Between a shaker's drive and its removable tray sits this platform. It also keeps spills off the openings in the case below. Datum: centre and underside of its floor, x right, y back, z up, in mm.

- Below: four stand-offs with M4 threads end at z 0, at (±62, ±75). They rise through rims 38 across, whose tops lie at z −4.5. The case's top is at z −12, with a pad at z −9 over 196 × 242. The platform circles at 10 mm radius.
- Above: the tray's underside lies at z 20. Its skirts' inner faces stand at x ±130 and reach down to z 2. M4 thumb screws pass through them at y ±84, z 10, tightened to 0.5 N m.

The tray must drop on easily, yet sit without rattle at 200 rpm, with 20 N of load. It is wiped with ethanol. 3,000 a year.

One folded sheet can do all of this: 2 mm aluminium 5052, which bends without cracking. It is laser-cut, bent on the brake and anodised.

The floor, about 248 mm square, covers all four rims throughout the orbit. Its front and rear lips turn down by 45° and its side wings by 25°, so spills run off outside the rims.

Four lugs, 20 mm wide, rise to z 20. Their tops fold inwards as seats for the tray, and the bends guide its skirts in. Each lug holds an M4 clinch nut for its thumb screw.

For easy fitting the lugs stand 0.3 mm inside the skirts. Slots beside each lug leave it on a tongue, which bends to close that gap. This takes about 160 N. A thumb screw gives about 0.5 / (0.2 × 0.004) = 625 N. Without the slots the short upright alone would need about 1,100 N.

CAD program (FreeCAD, mm):

```python
"""Carrier."""

import math

import FreeCAD as App
import Part
from FreeCAD import Vector

DRIVE_Z = 75
POSTS = [(x, y) for x in (-62, 62) for y in (-75, 75)]
POST_L = 20
SHEET, BEND_R = 2, 2
CARRIER_Z = DRIVE_Z + POST_L
CARRIER, LIP_SPAN, CARRIER_LIP, LIP_ANGLE, CARRIER_LIP_R = (248, 248), 238, 12, 45, 9
WING, WING_ANGLE, WING_END, WING_R = 15, 25, 112, 5
LUG_Y, LUG_W, THUMB_Z, RELIEF = 84, 20, 10, 2.5
TRAY_Z = 115
TRAY_W = 256
LUG_H, LUG_SEAT = TRAY_Z - CARRIER_Z, 8  # each lug's top is folded in as the tray's seat, and its bend leads the skirt in
CLINCH_D = 5.4
LUG_PLAY, TONGUE = 0.3, 14  # each lug stands on a tongue, which springs this play shut as its screw is tightened

Y_AXIS, Z_AXIS = Vector(0, 1, 0), Vector(0, 0, 1)


def along(length, angle):
    angle = math.radians(angle)
    return Vector(length * math.cos(angle), 0, length * math.sin(angle))


def folded(points):
    """The section of a bent sheet, from the corners of its middle plane."""
    radius = BEND_R + SHEET / 2
    edges, ends = [], []
    for d in (-SHEET / 2, SHEET / 2):
        a = (points[1] - points[0]).normalize()
        start = points[0] + a.cross(Y_AXIS) * d
        ends.append(start)
        for corner, after in zip(points[1:], points[2:]):
            b = (after - corner).normalize()
            half = a.getAngle(b) / 2
            setback = radius * math.tan(half)
            p1 = corner - a * setback + a.cross(Y_AXIS) * d
            p2 = corner + (b - a).normalize() * (radius / math.cos(half) - radius) + (a + b).normalize().cross(Y_AXIS) * d
            p3 = corner + b * setback + b.cross(Y_AXIS) * d
            edges += [Part.LineSegment(start, p1).toShape(), Part.Arc(p1, p2, p3).toShape()]
            start, a = p3, b
        end = points[-1] + a.cross(Y_AXIS) * d
        edges.append(Part.LineSegment(start, end).toShape())
        ends.append(end)
    edges.append(Part.LineSegment(ends[0], ends[2]).toShape())
    edges.append(Part.LineSegment(ends[1], ends[3]).toShape())
    return Part.Face(Part.Wire(Part.sortEdges(edges)[0]))


def flange(root, corner, length, angle, span, tip_r):
    """A flange along +x, span wide, on a sheet that lies on z = 0; root, corner and length are on the sheet's middle plane."""
    knee = Vector(corner, 0, SHEET / 2)
    tip = knee + along(length, angle)
    section = folded([Vector(root, 0, SHEET / 2), knee, tip])
    part = section.translated(Vector(0, -span / 2, 0)).extrude(Vector(0, span, 0))
    corners = [e for e in part.Edges if math.hypot(e.CenterOfMass.x - tip.x, e.CenterOfMass.z - tip.z) < 0.01]
    return part.makeFillet(tip_r, corners)


WINGS = [(0, 2 * (LUG_Y - LUG_W / 2 - RELIEF))] + [(s * (WING_END + LUG_Y + LUG_W / 2 + RELIEF) / 2, WING_END - LUG_Y - LUG_W / 2 - RELIEF) for s in (-1, 1)]
SKIRT_X = TRAY_W / 2 + BEND_R + SHEET / 2
LUG_X = SKIRT_X - SHEET - LUG_PLAY


def carrier_floor():
    floor = Part.makeBox(CARRIER[0] - 4, CARRIER[1] - 4, SHEET, Vector(2 - CARRIER[0] / 2, 2 - CARRIER[1] / 2, 0))
    floor = floor.makeFillet(2.5, [e for e in floor.Edges if abs(e.CenterOfMass.z - SHEET / 2) < 0.01])
    cuts = [Part.makeCylinder(2.25, SHEET, Vector(px, py, 0)) for px, py in POSTS]
    r = RELIEF / 2
    outer = CARRIER[0] / 2
    inner = outer - TONGUE + r
    for middle in (-LUG_Y, LUG_Y):
        for side in (-1, 1):
            at = middle + side * (LUG_W + RELIEF) / 2
            arc = Part.Arc(Vector(inner, at + r, 0), Vector(inner - r, at, 0), Vector(inner, at - r, 0)).toShape()
            lines = Part.makePolygon([
                Vector(inner, at - r, 0),
                Vector(outer, at - r, 0),
                Vector(outer, at + r, 0),
                Vector(inner, at + r, 0),
            ])
            slot = Part.Face(Part.Wire([arc] + lines.Edges)).extrude(Vector(0, 0, SHEET))
            cuts += [slot, slot.rotated(Vector(0, 0, 0), Z_AXIS, 180)]
    return floor.cut(cuts)


x, y = CARRIER[0] / 2, CARRIER[1] / 2
seat_end = Vector(LUG_X - LUG_SEAT, 0, LUG_H - SHEET / 2)
lug = folded([Vector(x - 2, 0, SHEET / 2), Vector(LUG_X, 0, SHEET / 2), Vector(LUG_X, 0, LUG_H - SHEET / 2), seat_end])
lug = lug.translated(Vector(0, -LUG_W / 2, 0)).extrude(Vector(0, LUG_W, 0))
lug = lug.makeFillet(2, [e for e in lug.Edges if math.hypot(e.CenterOfMass.x - seat_end.x, e.CenterOfMass.z - seat_end.z) < 0.01])
lug = lug.cut(Part.makeCylinder(CLINCH_D / 2, SHEET, Vector(LUG_X - SHEET / 2, 0, THUMB_Z), Vector(1, 0, 0)))

lip = flange(y - 2, y, CARRIER_LIP, -LIP_ANGLE, LIP_SPAN, CARRIER_LIP_R)
side_parts = [flange(x - 2, x, WING, -WING_ANGLE, span, WING_R).translated(Vector(0, middle, 0)) for middle, span in WINGS]
side_parts += [lug.translated(Vector(0, s * LUG_Y, 0)) for s in (-1, 1)]

parts = [lip.rotated(Vector(0, 0, 0), Z_AXIS, angle) for angle in (90, 270)]
for part in side_parts:
    parts += [part, part.rotated(Vector(0, 0, 0), Z_AXIS, 180)]

result = carrier_floor().multiFuse(parts).removeSplitter()
Part.show(result)
```
